- Bridges two ribs of a carriage in front of an upright ram and backs an air pad that presses on the ram.
- Datum: the pad's axis where it meets the ribs' front plane (mm).
- The ribs' front faces reach from 57 out to 74 (upper plate) or 76 (lower plate) on both sides of the axis; M8 threads at ±66 across, ±16 up and down.
- The ram's face lies 22 behind the ribs' plane. The pad between is 19 thick.
- The pad hangs on a ball stud with an M12 × 1 thread on the axis. The stud is screwed in and out to set the film, then locked by a nut from the front.
- Load: up to 620 N forward, steady.
- The plate comes off whenever the ram is taken out.
- 600 a year.

This is a beam across two ribs with 620 N in the middle. Taken as pinned at the screws, the moment is 620 × 132/4 = 20.5 N m. A 12 mm plate 54 mm high, less the 12 mm stud hole, has a modulus of 1,008 mm³, so 6061 sees 20 MPa.

It bows about 0.055 mm. That is constant, and is taken out when the stud sets the pad's film.

The 12 mm thickness is all thread for the M12 × 1 stud, so no boss or insert is needed. The outline, 154 × 54 mm with 6 mm corners, is laser-cut and covers the ribs' faces. Four 9 mm holes take the M8 screws. The plate is symmetrical both ways, so a fitter can put it back either way up. But the upper and lower plates are alike and can be swapped, and with them their pads, 50 mm above and 60 mm below, and the studs' settings. Mark each plate "upper" or "lower" before it first comes off.

The model, in CadQuery:

```python
"""Front plate."""

import cadquery as cq

SIDES = (-1, 1)
STUD_M = 12
PLATE_T = 12
CLEAR = {3: 3.4, 4: 4.5, 5: 5.5, 6: 6.6, 8: 9, 10: 11, 12: 13.5}

FRONT_PLATE_SCREWS = [(s * 66, e * 16) for s in SIDES for e in SIDES]

plate = (
    cq.Workplane("XY")
    .box(2 * 77, 2 * 27, PLATE_T, centered=(True, True, False))
    .edges("|Z")
    .fillet(6)
)
plate = plate.cut(
    cq.Workplane("XY").pushPoints(FRONT_PLATE_SCREWS).circle(CLEAR[8] / 2).extrude(PLATE_T)
)
plate = plate.cut(cq.Workplane("XY").circle(STUD_M / 2).extrude(PLATE_T))

result = plate
```
